Inside a dry camera housing, a motor on the chassis walks round a fixed gear and so tilts the camera. I need the fixed gear, 30 a year.

The pinion is stainless, 20 teeth, module 0.8, on an axis 28.1 mm from the shaft's; the ratio is 2.5. Peak torque at your gear is 4 N m.

Measure from the chassis wall. The fixed shaft ends 4 mm away from it. It is 12 mm across, with a flat 5 mm from its axis from 4 to 20 mm. The bearing housing starts at 21 mm. The pinion's teeth lie from 3.5 to 11.5.

The gear must also end the travel: the chassis wall has a curved slot, 6 mm wide, at 15 mm radius, for something on your part to run in. It spans 182°, and with the camera level its middle is on the side of the shaft's flat.

A ratio of 2.5 on 20 teeth makes 50. Their pitch radius is 20 mm, so 4 N m puts 200 N on the teeth. With a 7 mm face the root bends with about 200 / (7 × 0.8 × 0.41) = 87 MPa. Phosphor bronze carries that and doesn't gall on a stainless pinion. The blank is turned, then hobbed on its bore.

The bore has a flat to match the shaft, so torque passes by shape. A hub, 20 mm across and 8.5 long, gives length on the shaft and room for an M4 set screw onto the flat. Teeth and hub together take 15.5 mm, from 4 to 19.5.

A 5.1 mm hole at 15 mm radius, on the flat's side, takes a bonded 5 mm pin that reaches into the chassis slot. It leaves about 1.4 mm to the tooth roots.

CAD program (CadQuery, mm):

```python
"""Tilt gear. z = 0 is where teeth and hub meet, 11 mm from the chassis wall; z runs toward the wall."""

import math
import cadquery as cq

SLIP = 0.1

TRUNNION_FLAT = 5
TRUNNION_SEAT_R = 6.005
TILT_MODULE = 0.8
TILT_TEETH = 50
TILT_FACE = 7
TILT_HUB = (20, 8.5)
STOP_PIN_R = 15
BORE_PLAY = 0.03
STOP_PIN_D = 5


def gear_outline(module, teeth):
    """Involute teeth of 20 degrees with a little backlash, the first on +x."""
    pitch, angle = module * teeth / 2, math.radians(20)
    base, root, tip = pitch * math.cos(angle), pitch - 1.25 * module, pitch + module
    start = max(base, root + 0.3 * module)

    def involute(r):
        a = math.acos(min(base / r, 1))
        return math.tan(a) - a

    def half(r):
        return (math.pi / 2 - 0.08) / teeth + involute(pitch) - involute(r)

    def polar(r, a):
        return (r * math.cos(a), r * math.sin(a))

    def point(r, k, flank):
        return polar(r, 2 * math.pi * k / teeth + flank * half(r))

    def foot(k, flank):
        return polar(root, 2 * math.pi * k / teeth + flank * (half(start) + 0.2 * module / root))

    sketch = cq.Workplane("XY").moveTo(*foot(0, -1))
    for k in range(teeth):
        sketch = (
            sketch.lineTo(*point(start, k, -1))
            .threePointArc(point(pitch, k, -1), point(tip, k, -1))
            .lineTo(*point(tip, k, 1))
            .threePointArc(point(pitch, k, 1), point(start, k, 1))
            .lineTo(*foot(k, 1))
        )
        if k < teeth - 1:
            sketch = sketch.lineTo(*foot(k + 1, -1))
    return sketch.close()


def flatted_bore(radius, flat, play):
    """Takes a shaft of that radius with a flat toward +y."""
    r, y = radius + play, flat + play
    x = math.sqrt(r**2 - y**2)
    return cq.Workplane("XY").moveTo(x, y).threePointArc((0, -r), (-x, y)).close()


hub = cq.Workplane("XY").circle(TILT_HUB[0] / 2).extrude(-TILT_HUB[1])
bore = flatted_bore(TRUNNION_SEAT_R, TRUNNION_FLAT, BORE_PLAY).extrude(TILT_HUB[1], both=True)
stop_pin = cq.Workplane("XY").center(0, STOP_PIN_R).circle((STOP_PIN_D + SLIP) / 2).extrude(TILT_FACE)
set_screw = cq.Workplane("XZ", origin=(0, 0, -TILT_HUB[1] / 2)).circle(4 / 2).extrude(-TILT_HUB[0])  # M4

gear = (
    gear_outline(TILT_MODULE, TILT_TEETH)
    .extrude(TILT_FACE)
    .union(hub)
    .cut(bore)
    .cut(stop_pin)
    .cut(set_screw)
)

result = gear
```
